Over a tablet press, this part holds the upper pressing rolls against 150 kN and carries the roof at 126 mm above its underside; 40 are built a year. From the turret axis and that underside, four columns with 31.95 mm pilots enter at (±366, ±500) and end 36 mm above their nuts' seats, which lie at 78 mm; two roll cylinders, 130 mm across and 93 mm tall over 172 mm flanges, enter from below at radius 185 mm, at 115° (150 kN) and 35° (16 kN), with M8 screws on 152 mm; and a cam post hangs in the centre from four M12 on 150 mm. Four shroud posts hang from one M12 each at radius 223 mm, at 75°, 168°, 192° and 348°. An accumulator 93 mm across screws into the rear of the 150 kN cylinder, 74 mm up, and that cylinder's overload hose leaves over its top. Through the roof, four M8 hold the console's arm at (318, -310), and four M20 eyes at (±260, ±455) lift the machine, one of them beside the signal lamp. A feeder motor stands at (131, -356), 78 mm up, a hopper cone slants through from 212 mm across at (-86, -396) to 155 mm at (-32, -396), cables must cross between the corners, and a lift of 2,300 kg limits the whole machine.

As a solid block of 780 x 1,060 x 126 mm this would weigh 740 kg, a third of what the lift carries. It is therefore a cored box with 16 mm ribs, sand-cast from a foam pattern because 40 a year don't pay for a permanent mould. Ductile iron takes the repeated bending.

The rolls push up in the middle and the columns hold down the corners, so the top is in tension. Its skin is 24 mm thick, the lower one 16 mm. Openings in the top let the core sand out, and 40 mm holes through the ribs make the rooms into cable ways.

The cylinder bores are 93.3 mm deep, 0.3 mm more than the cylinders, so the flanges alone bear: 150,000 / 9,960 = 15 MPa. Solid bosses surround columns and cylinders. The column nuts sit in pockets 48 mm deep, under the roof.

Column and cylinder seats are bored in one set-up, which keeps the rolls true to the frame.

CAD program (build123d, mm):

```python
"""Head."""

from functools import cache
from math import atan2, cos, degrees, hypot, radians, sin
from build123d import *

def polar(r, angle, about=(0, 0)):
    return about[0] + r * cos(radians(angle)), about[1] + r * sin(radians(angle))


def circle_of(d, count, start=0, about=(0, 0)):
    return [polar(d / 2, start + 360 * k / count, about) for k in range(count)]


def corners(x, y, about=(0, 0)):
    return [(about[0] + i * x, about[1] + j * y) for i, j in ((1, 1), (-1, 1), (-1, -1), (1, -1))]


def pair(x, y):
    return [(-x, y), (x, y)]


def heading(a, b):
    return degrees(atan2(b[1] - a[1], b[0] - a[0]))


HERE = Location()
FLIP = Rot(180, 0, 0)
OUTWARD = Rot(90, 0, 0)
ALONG_X = Rot(0, 90, 0)
AGAINST_X = Rot(0, -90, 0)
QUARTER = Rot(0, 0, 90)
WIDTH, DEPTH, HEIGHT = 820, 1100, 1750
HALF_X, HALF_Y = WIDTH / 2, DEPTH / 2
POST = 56
REBATE = 14
REBATE_WIDTH = 18
SKIN = 1.5
TRAY = 2
END_HALF, SIDE_HALF = HALF_X - POST, HALF_Y - POST  # half the openings
BOSS_H = REBATE - SKIN
PAD_X, PAD_Y = HALF_X - REBATE - TRAY, HALF_Y - REBATE - TRAY
FRAME_X, FRAME_Y, RIB = 390, 530, 16
SOLE_Z = 110
RIM_Z = 140
BED_Z = 530
BED_TOP = 620
HEAD_Z = 1622
HEAD_TOP = HEIGHT - TRAY
HEAD_H = HEAD_TOP - HEAD_Z
COLUMNS = corners(366, 500)
DUCTS = corners(356, 457)
COLUMN_PILOT = 32
DUCT_D = 26
HEAD_SEAT_Z = 1700
HEAD_SKINS = (16, 24)
PAD = 4
CABLE_WAY_D = 50
NUT_POCKET, NUT_POCKETS, FEED_MOTOR_POCKET = (120, 140, 20), corners(FRAME_X - 20, FRAME_Y - 22), (104, 104, 12)
COVER_SCREW_X, COVER_SCREW_Y = END_HALF - REBATE_WIDTH / 2, SIDE_HALF - REBATE_WIDTH / 2
COVER_SCREW_Z = (85, 550, 1680)
ROOF_SCREWS = corners(290, 518) + pair(378, 0)
LIFTING_EYES, HEAD_SCREW_SEAT = corners(260, 455), 63  # a DIN 580 M20 eye turns 15 clear of the lamp
HATCH_AT = (-20, 205)
HATCH_SCREWS = corners(128, 313) + pair(128, 0)
PITCH_R = 185
PRE_AT = 35
MAIN_AT = 115
ACCUMULATOR_PORT = Rot(0, 0, 90 - MAIN_AT) * Pos(63, 0, 74) * ALONG_X
ACCUMULATOR_D = 93
CYLINDER_D = 130
CYLINDER_H = 93
CYLINDER_SCREWS = circle_of(152, 4)
OIL_PORT = (0, 45)
CYLINDER_RELIEF = 0.3  # over a cylinder in the head's bore, so that its flange alone bears
OILER_AT = 75
CAM_POST_SCREWS = circle_of(150, 4, 30)
CAM_POST_BORE = 84
FEEDER_TURN = 6
FEEDER_MODULE = 2.5
INLET_AXIS = (0, -358)
SLEEVE_AT = (0, -398)
INPUT_TEETH, INLET_TEETH, PADDLE_TEETH = 40, 35, 24
LARGE_TO_SMALL, LARGE_TO_INLET = (FEEDER_MODULE * (INPUT_TEETH + teeth) / 2 for teeth in (PADDLE_TEETH, INLET_TEETH))
INPUT_AXIS = polar(LARGE_TO_INLET, -6, INLET_AXIS)
FLEX_COUPLING = (40, 56)


def from_feeder(point):
    return polar(hypot(*point), heading((0, 0), point) + FEEDER_TURN)


OUTLET, DRIVE_AT = from_feeder(SLEEVE_AT), from_feeder(INPUT_AXIS)
HOPPER_AT = (-86, OUTLET[1])
HOPPER_D = 212
CONE_Z = 1445
HOPPER_SCREWS = circle_of(246, 4, 45)
HOOD_AT = (151.5, -324)
HOOD_SCREWS = corners(60, 100)
FEED_MOTOR_SCREWS = circle_of(104, 4, 45)
SHROUD_R = 235
SHROUD_POSTS = (192, 348)
SHROUD_POST = 20
REAR_POSTS = (75, 168)
ARM_AT = (318, -310)
ARM_SCREWS = corners(42, 42)
POWER, CONTROL = 0, 1
BOX_Y = 303
BOX_HALF = (270, 198)
BOX_FLOORS = (130, BED_TOP)
MOUNTING_PLATE = 5
PLATE_FACE = TRAY + BOSS_H + MOUNTING_PLATE
BOXES = [Pos(0, BOX_Y, floor + BOX_HALF[1]) * Rot(0, 0, 180) * OUTWARD for floor in BOX_FLOORS]
PLATES = [box * Pos(0, 0, PLATE_FACE) for box in BOXES]
TRUNK_Y = -168
MOTOR_CABLE_Y = -177
FAN_AT = (15, 10)
FAN_TURN = 45


def ties(name, host, turn, *spots, frame=HERE):
    """Numbered ties from (x, y, z, diameter of the bundle); the bundle runs along a tie's x, and z leaves the face that carries it."""
    return {f"{name} {n}": (host, frame * Pos(*at) * turn, d) for n, (*at, d) in enumerate(spots, 1)}


WAY_X = 348
RIM_X = FRAME_X - 9
LEG_X = FRAME_X - 18
LEG_Y = 402
OIL_LINE_Y = 250
REAR_RIB = 280
HEAD_FLOOR, HEAD_WAY_D, HEAD_WAY_X, HEAD_WAY_Y, HEAD_WAY_Z, POST_WAY_Z = HEAD_Z + HEAD_SKINS[0], 40, ARM_AT[0], -150, 1660, 1680
HEAD_MOUTHS, HOOD_WAY, FEED_MOTOR_WAY, HOSE_TIE = corners(HEAD_WAY_X, 380), (215, -290), (DRIVE_AT[0], DRIVE_AT[1] + 84), (-322, 330)
TIE_HOLE = (6.6, 18)
TIES_Y = range(240, -200, -135)
TIE_MOUNTS = {  # pushed into holes
    **ties("left rim", "Base-1", QUARTER, *[(-RIM_X, y, RIM_Z, 12) for y in TIES_Y]),
    **ties("right rim", "Base-1", QUARTER, *[(RIM_X, y, RIM_Z, 7) for y in TIES_Y]),
    **ties("floor", "Base-1", Rot(0, 0, FAN_TURN), *[(*polar(r, FAN_TURN, FAN_AT), SOLE_Z - PAD, 5) for r in (350, 230)]),
    **ties("left leg", "Base-1", ALONG_X, (-LEG_X, -LEG_Y, 300, 12)),
    **ties("right leg", "Base-1", AGAINST_X, (LEG_X, -LEG_Y, 320, 7), (LEG_X, LEG_Y, 320, 15)),
    **ties("right", "Bed-1", QUARTER, *[(WAY_X, y, BED_TOP, 13) for y in TIES_Y]),
    **ties("left", "Bed-1", QUARTER, *[(-WAY_X, y, BED_TOP, 11) for y in TIES_Y], (-WAY_X, -330, BED_TOP, 5)),
    **ties("rear", "Bed-1", HERE, *[(x, REAR_RIB, BED_TOP, 5) for x in (115, -30)]),
    **ties("under right", "Bed-1", FLIP * QUARTER, (WAY_X, 262, BED_Z, 12), (WAY_X, 130, BED_Z, 6)),
    **ties("under left", "Bed-1", FLIP * QUARTER, (-WAY_X, 262, BED_Z, 6), (-WAY_X, 130, BED_Z, 6)),
    **ties("under rear", "Bed-1", FLIP, *[(x, 215, BED_Z, 7) for x in (195, 120)]),
    **ties("over pump", "Bed-1", FLIP * QUARTER, (265, 130, BED_Z, 8)),
    **ties("oil", "Bed-1", FLIP, *[(x, OIL_LINE_Y, BED_Z, d) for x, d in ((150, 8), (10, 4), (-110, 4), (-230, 4))]),
    **ties("between rolls", "Bed-1", HERE, (200, 0, BED_TOP, 4), frame=Rot(0, 0, OILER_AT)),
    **ties("plate", "Control plate-1", HERE, (-148, TRUNK_Y, 0, 24), (-80, TRUNK_Y - 6, 0, 17), (0, TRUNK_Y - 6, 0, 12), (190, TRUNK_Y, 0, 16), frame=PLATES[CONTROL]),
    **ties("pack cable", "Power plate-1", HERE, (125, MOTOR_CABLE_Y, 0, 8), frame=PLATES[POWER]),
    **ties("head right", "Head-1", QUARTER, *[(HEAD_WAY_X, y, HEAD_FLOOR, 15) for y in (190, -85)]),
    **ties("head left", "Head-1", QUARTER, (*HOSE_TIE, HEAD_FLOOR, 18), (-HEAD_WAY_X, 120, HEAD_FLOOR, 4), (-HEAD_WAY_X, -85, HEAD_FLOOR, 4)),
    **ties("head cross", "Head-1", HERE, *[(x, HEAD_WAY_Y, HEAD_FLOOR, 5) for x in (255, -255)]),
    **ties("head front", "Head-1", Rot(0, 0, -12), (*HOOD_WAY, HEAD_FLOOR, 7)),
}
PITCH = {3: 0.5, 4: 0.7, 5: 0.8, 6: 1, 8: 1.25, 10: 1.5, 12: 1.75, 16: 2, 20: 2.5, 30: 3.5}
CORE = {3: 2.5, 4: 3.3, 5: 4.2, 6: 5, 8: 6.8, 10: 8.5, 12: 10.2, 16: 14, 20: 17.5, 30: 26.5}
CLEAR = {3: 3.4, 4: 4.5, 5: 5.5, 6: 6.6, 8: 9, 10: 11, 12: 13.5, 16: 17.5}
ADD = Mode.ADD
CUT = Mode.SUBTRACT
CENTRE = [(0, 0)]


def pull(sketch, start, end, axis="Z", mode=ADD, place=HERE):
    """Extrudes a sketch from start to end along an axis."""
    plane = {"X": Plane.YZ.offset(min(start, end)), "Y": Plane.XZ.offset(-max(start, end)), "Z": Plane.XY.offset(min(start, end))}[axis]
    seat = place * plane.location
    extrude(sketch.moved(seat).faces(), amount=abs(end - start), dir=Plane(seat).z_dir, mode=mode)


def discs(d, start, end, at=CENTRE, axis="Z", mode=ADD, place=HERE):
    with BuildSketch(mode=Mode.PRIVATE) as outline:
        with Locations(*at):
            Circle(d / 2)
    pull(outline.sketch, start, end, axis, mode, place)


def holes(d, start, end, at=CENTRE, axis="Z", place=HERE):
    discs(d, start, end, at, axis, CUT, place)


def holes_at(d, depth, places):
    """Holes that each go down the z axis of a place."""
    with Locations(*places):
        Cylinder(d / 2, depth, align=(Align.CENTER, Align.CENTER, Align.MAX), mode=CUT)


def tapped(d, face, depth, at=CENTRE, axis="Z", place=HERE):
    """Blind threads from a face, with the core hole two pitches deeper; depth has the sign of its direction."""
    holes(d, face, face + depth, at, axis, place)
    holes(CORE[d], face, face + depth * (1 + 2 * PITCH[d] / abs(depth)), at, axis, place)


def pads(width, length, start, end, at=CENTRE, r=0, axis="Z", mode=ADD, place=HERE):
    with BuildSketch(mode=Mode.PRIVATE) as outline:
        with Locations(*at):
            RectangleRounded(width, length, r) if r else Rectangle(width, length)
    pull(outline.sketch, start, end, axis, mode, place)


def pockets(width, length, start, end, at=CENTRE, r=0, axis="Z", place=HERE):
    pads(width, length, start, end, at, r, axis, CUT, place)


def slots(length, width, start, end, at=CENTRE, turn=0, axis="Z"):
    with BuildSketch(mode=Mode.PRIVATE) as outline:
        with Locations(*at):
            SlotOverall(length, width, rotation=turn)
    pull(outline.sketch, start, end, axis, CUT)


def corner_pads(z, half):
    """Pads for the corner covers."""
    pads(14, 10, z - half, z + half, corners(COVER_SCREW_X, PAD_Y - 5))
    pads(10, 14, z - half, z + half, corners(PAD_X - 5, COVER_SCREW_Y))


def corner_threads(z):
    for side in (-1, 1):
        tapped(5, side * PAD_Y, -side * 10, pair(COVER_SCREW_X, z), "Y")
        tapped(5, side * PAD_X, -side * 10, pair(COVER_SCREW_Y, z), "X")


def cored(xs, ys, start, end, bosses):
    """Rooms between ribs on the lines xs and ys; bosses (diameter, places) stay solid."""
    with BuildSketch(mode=Mode.PRIVATE) as rooms:
        for x0, x1 in zip(xs, xs[1:]):
            for y0, y1 in zip(ys, ys[1:]):
                with Locations(((x0 + x1) / 2, (y0 + y1) / 2)):
                    RectangleRounded(x1 - x0 - RIB, y1 - y0 - RIB, 15)
        for d, places in bosses:
            with Locations(*places):
                Circle(d / 2, mode=CUT)
    pull(Sketch([room for room in rooms.faces() if room.area > 5000]), start, end, mode=CUT)


def around(at, pattern):
    return [(at[0] + x, at[1] + y) for x, y in pattern]


def mount_holes(host, origin, depth=TIE_HOLE[1]):
    """Holes for the tie mounts on a piece whose origin has the given place."""
    holes_at(TIE_HOLE[0], depth, [origin.inverse() * place for on, place, _ in TIE_MOUNTS.values() if on == host])


def at_rolls(points):
    """A pattern at the main and at the pre-compression station; its x is radial."""
    return [polar(hypot(PITCH_R + x, y), a + heading((0, 0), (PITCH_R + x, y))) for a in (MAIN_AT, PRE_AT) for x, y in points]


WALL_X, WALL_Y = FRAME_X - RIB / 2, FRAME_Y - RIB / 2


def cone_centre(z):
    return HOPPER_AT[0] + (OUTLET[0] - HOPPER_AT[0]) * (HEIGHT - z) / (HEIGHT - CONE_Z), HOPPER_AT[1]


def roof_fixings():
    """Thread and places of all that is screwed down through the roof."""
    return [(6, ROOF_SCREWS + around(HOPPER_AT, HOPPER_SCREWS) + around(HOOD_AT, HOOD_SCREWS) + around(HATCH_AT, HATCH_SCREWS)), (8, around(ARM_AT, ARM_SCREWS))]


SHROUD_POST_AT = [polar(SHROUD_R - SKIN - SHROUD_POST / 2 - 0.2, a) for a in SHROUD_POSTS + REAR_POSTS]


@cache
def head_casting():
    xs, ys, seat = (-WALL_X, -150, 150, WALL_X), (-WALL_Y, -230, 20, REAR_RIB, WALL_Y), HEAD_SEAT_Z - HEAD_Z
    port, floor, level = at_rolls([OIL_PORT])[0], HEAD_FLOOR - HEAD_Z, HEAD_WAY_Z - HEAD_Z
    neck = (Rot(0, 0, MAIN_AT) * Pos(PITCH_R, 0) * ACCUMULATOR_PORT).position
    with BuildPart() as head:
        pads(2 * FRAME_X, 2 * FRAME_Y, 0, HEAD_H, r=12)
        bosses = [(200, CENTRE), (200, at_rolls(CENTRE)), (210, corners(366, 485)), (290, [HOPPER_AT]), (170, [DRIVE_AT]),
                  (200, [cone_centre(HEAD_Z)]), (50, LIFTING_EYES), (80, [(-235, -485), (38, 172)]), (40, SHROUD_POST_AT), (30, [p for _, places in roof_fixings() for p in places])]
        cored(xs, ys, floor, HEAD_H - HEAD_SKINS[1], bosses)
        holes(130, HEAD_H - 30, HEAD_H, pair(280, -110) + [(-280, 150)])  # core holes
        holes(90, HEAD_H - 30, HEAD_H, pair(225, 365))
        pockets(ACCUMULATOR_D + 12, 210, HEAD_H - 30, HEAD_H, [(neck.X, 395)], 15)  # the accumulator's way in
        holes(38, neck.Y - 20, REAR_RIB + RIB, [(neck.X, neck.Z)], "Y")
        holes(CABLE_WAY_D, HEAD_H - 30, HEAD_H, [ARM_AT, HOOD_WAY, HOSE_TIE, (-290, -300), (0, HEAD_WAY_Y), (HEAD_WAY_X, 190), (20, 245), (40, -266), (95, -480), (195, -480)])
        holes(HEAD_WAY_D, ARM_AT[1], HOSE_TIE[1], pair(HEAD_WAY_X, level), "Y")  # cable ways through the ribs
        holes(HEAD_WAY_D, -HEAD_WAY_X, HEAD_WAY_X, [(HEAD_WAY_Y, level)], "X")
        holes(HEAD_WAY_D, HEAD_WAY_Y, 0, [(0, POST_WAY_Z - HEAD_Z)], "Y")
        holes(HEAD_WAY_D, floor, HEAD_H, [FEED_MOTOR_WAY])
        for start, mouth in [*zip(DUCTS, HEAD_MOUTHS), (FEED_MOTOR_WAY, HOOD_WAY)]:  # channels from the upright ways into the rooms
            pockets(110, 30, floor, floor + 48, [(40, 0)], 12, place=Pos(*start) * Rot(0, 0, heading(start, mouth)))
        holes(CAM_POST_BORE, 0, HEAD_H)
        holes(HOPPER_D + 16, 0, HEAD_H, [HOPPER_AT])
        holes(170, 0, HEAD_H - 24, [cone_centre(HEAD_Z)])
        holes(CYLINDER_D - 10, 0, CYLINDER_H - PAD, at_rolls(CENTRE))
        holes(72, 0, HEAD_H, at_rolls(CENTRE))
        slots(150, 32, CYLINDER_H - PAD, HEAD_H, [(port[0] - 59, port[1])])  # way of the overload hose
        for (width, length, r), places in ((NUT_POCKET, NUT_POCKETS), (FEED_MOTOR_POCKET, [DRIVE_AT])):
            pockets(width, length, seat, HEAD_H, places, r)
        corner_pads(COVER_SCREW_Z[2] - HEAD_Z, 12)
    return head.part


seat = HEAD_SEAT_Z - HEAD_Z
with BuildPart() as head:
    add(head_casting())
    corner_threads(COVER_SCREW_Z[2] - HEAD_Z)
    holes(COLUMN_PILOT, 0, seat, COLUMNS)
    holes(DUCT_D, 0, seat, DUCTS)
    holes(FLEX_COUPLING[0] + 5, 0, seat, [DRIVE_AT])
    tapped(6, seat, -16, around(DRIVE_AT, FEED_MOTOR_SCREWS))
    holes(CYLINDER_D, 0, CYLINDER_H + CYLINDER_RELIEF, at_rolls(CENTRE))
    tapped(8, 0, 18, at_rolls(CYLINDER_SCREWS))
    holes(CLEAR[12], 0, HEAD_H, CAM_POST_SCREWS + SHROUD_POST_AT)
    holes(20, HEAD_SCREW_SEAT, HEAD_H, CAM_POST_SCREWS + SHROUD_POST_AT)
    tapped(6, 0, 18, ROOF_SCREWS)
    tapped(20, HEAD_H, -32, LIFTING_EYES)
    for d, places in roof_fixings():
        tapped(d, HEAD_H, -16, places)
    mount_holes("Head-1", Pos(0, 0, HEAD_Z))

result = head.part
```
